We need the trough that forms the floor and both long sides of a portable tool box, 50,000 a year. Taking the underside of the floor at mid-length as datum, an end panel closes each end with its outer face at 175 mm; its flange is 1 mm thick, runs 18 mm back into the trough, measures 158.8 mm across the outside and has bottom corners of 8.7 mm radius. Two trays swing outward and land on the long rims at a height of 105 mm, each tray's inner edge then lying 71 mm from the centreline. The floor carries 70 N of tools and each tray another 15 N, and the box must stand steady on a bench with a tray out, in damp, oily vans.

The job is a stiff, cheap trough, so it is one piece of 0.6 mm DC01, embossed, hemmed and folded in a progressive die. Bare DC01 would rust in a damp van, so the whole box is painted after riveting. At 336 mm long it laps each end flange by 11 mm, enough for spot welds.

The rims are folded inward as open hems with a 1.4 mm gap, so the 1 mm end flanges slide under them. They also give the trays a rounded edge, 2.6 mm thick, to land on in place of a raw one.

Each bottom edge is two 45° bends of 3 mm radius with a 4.7 mm land between, which clears the ends' 8.7 mm corners. The land carries four small bumps a side.

Raised rectangles 0.6 mm high stiffen the walls round a plain badge field, and four 1.2 mm ribs stiffen the floor. Four pressed feet, 1.5 mm deep, sit 65 mm from the centreline, almost at the bends, because a wide stance resists tipping.

The model, in FreeCAD:

```python
"""Base shell."""

from math import cos, radians, sin
import FreeCAD as App
import Part
from FreeCAD import Vector

T = 0.6
HEM_R = 0.7
WIDTH = 160
BASE_H = 105
BASE_SEAM, BASE_HEM = 168, 5
BASE_R = 3
BASE_LAND = 4.7
TILE_L, TILE_H, TILE_R, TILE_PROUD = 26.5, 18.5, 1.8, 0.6
COLUMNS, COLUMN_PITCH, ROWS, ROW_PITCH, GRID_Z = 11, 29.6, 4, 21, 55
FIELD_L, FIELD_H = 88, 42  # plain field in the grid
BUMP_L, BUMP_W, BUMP_H, BUMP_PITCH, BUMPS = 5, 3.4, 1, 90, 4
FOOT_D, FOOT_H, FOOT_X, FOOT_Y = 12, 1.5, 150, 65  # pressed feet, as far out as the bends allow
RIB_L, RIB_W, RIB_H, RIB_X, RIB_Y = 135, 36, 1.2, 72, 28  # floor ribs
BASE_BEND = BASE_R + T + BASE_LAND * sin(radians(45))
HEM_BEND = HEM_R + T
TILE_XS = [(i - (COLUMNS - 1) / 2) * COLUMN_PITCH for i in range(COLUMNS)]
TILE_ZS = [GRID_Z + (i - (ROWS - 1) / 2) * ROW_PITCH for i in range(ROWS)]
TILES = [(x, z) for x in TILE_XS for z in TILE_ZS if abs(x) > FIELD_L / 2 or abs(z - GRID_Z) > FIELD_H / 2]
BUMP_XS = [(i - (BUMPS - 1) / 2) * BUMP_PITCH for i in range(BUMPS)]
BASE_RUN = [(WIDTH / 2 - BASE_BEND, 45, BASE_R), (BASE_LAND, 45, BASE_R), (BASE_H - BASE_BEND - HEM_BEND, 180, HEM_R), (BASE_HEM, 0, 0)]
X, Y, Z = Vector(1, 0, 0), Vector(0, 1, 0), Vector(0, 0, 1)


def chord(start, end, radius):
    """Step from end to end of an arc that turns from one heading to another."""
    a, b = radians(start), radians(end)
    return Vector(0, radius * (sin(b) - sin(a)), radius * (cos(a) - cos(b)))


def folded(run, thickness=T):
    """Section of a folded sheet, which starts along y."""
    points = [Vector(0, 0, 0)]
    edges = []

    def line(length, heading):
        start = points[-1]
        end = start + Vector(0, length * cos(radians(heading)), length * sin(radians(heading)))
        edges.append(Part.LineSegment(start, end).toShape())
        points.append(end)

    def bend(start_angle, end_angle, radius):
        start = points[-1]
        middle = start + chord(start_angle, (start_angle + end_angle) / 2, radius)
        end = start + chord(start_angle, end_angle, radius)
        edges.append(Part.Arc(start, middle, end).toShape())
        points.append(end)

    way = 0
    # out along the outer face
    for straight, angle, radius in run:
        line(straight, way)
        if angle:
            bend(way, way + angle, radius + thickness)
        way += angle
    line(thickness, way + 90)
    # and back along the inner face
    for straight, angle, radius in reversed(run):
        if angle:
            bend(way, way - angle, radius)
        way -= angle
        line(straight, way + 180)
    edges.append(Part.LineSegment(points[-1], points[0]).toShape())
    return Part.Face(Part.Wire(edges))


def bar(length, width, height):
    """Bar along x with square ends and flanks at 45 degrees."""
    x, y = -length / 2, width / 2
    section = Part.makePolygon([
        Vector(x, -y, 0),
        Vector(x, y, 0),
        Vector(x, y - height, height),
        Vector(x, height - y, height),
        Vector(x, -y, 0),
    ])
    return Part.Face(section).extrude(Vector(length, 0, 0))


def corner(x, y, radius, height, start, sweep):
    """Sector of a 45 degree cone about x, y."""
    cone = Part.makeCone(radius, radius - height, height, Vector(0, 0, 0), Z, sweep)
    return cone.rotated(Vector(0, 0, 0), Z, start).translated(Vector(x, y, 0))


def rounded_pad(length, width, radius, height):
    """Rectangular pad with rounded corners and flanks at 45 degrees."""
    x, y = length / 2 - radius, width / 2 - radius
    return bar(2 * x, width, height).multiFuse([
        bar(2 * y, length, height).rotated(Vector(0, 0, 0), Z, 90),
        corner(x, y, radius, height, 0, 90),
        corner(-x, y, radius, height, 90, 90),
        corner(-x, -y, radius, height, 180, 90),
        corner(x, -y, radius, height, 270, 90),
    ]).removeSplitter()


def slot_pad(length, width, height):
    """Pad with round ends and flanks at 45 degrees."""
    radius = width / 2
    x = length / 2 - radius
    return bar(2 * x, width, height).multiFuse([
        corner(x, 0, radius, height, -90, 180),
        corner(-x, 0, radius, height, 90, 180),
    ]).removeSplitter()


def emboss(body, places, form, tilt, thickness=T):
    """Raises pads along z, tilted about x, from the sheet's face at the places to its other side."""
    normal = App.Rotation(X, tilt).multVec(Z)
    tilted = form.rotated(Vector(0, 0, 0), X, tilt)
    pads = [tilted.translated(place) for place in places]
    raised = [pad.translated(normal * thickness) for pad in pads]
    return body.fuse(raised).cut(pads)


shell = folded(BASE_RUN).translated(Vector(-BASE_SEAM, 0, 0)).extrude(Vector(2 * BASE_SEAM, 0, 0))

tile = rounded_pad(TILE_L, TILE_H, TILE_R, TILE_PROUD)
shell = emboss(shell, [Vector(x, WIDTH / 2 - T, z) for x, z in TILES], tile, -90)

land_y = WIDTH / 2 - BASE_BEND + (BASE_LAND / 2 + BASE_R) * sin(radians(45))
land_z = BASE_R + T + (BASE_LAND / 2 - BASE_R) * sin(radians(45))
bump = slot_pad(BUMP_L, BUMP_W, BUMP_H)
shell = emboss(shell, [Vector(x, land_y, land_z) for x in BUMP_XS], bump, -135)

foot = Part.makeCone(FOOT_D / 2, FOOT_D / 2 - FOOT_H, FOOT_H)
shell = emboss(shell, [Vector(-FOOT_X, FOOT_Y, T), Vector(FOOT_X, FOOT_Y, T)], foot, 180)

rib = slot_pad(RIB_L, RIB_W, RIB_H)
shell = emboss(shell, [Vector(-RIB_X, RIB_Y, 0), Vector(RIB_X, RIB_Y, 0)], rib, 0)

result = shell.fuse(shell.mirror(Vector(0, 0, 0), Y)).removeSplitter()
Part.show(result)
```
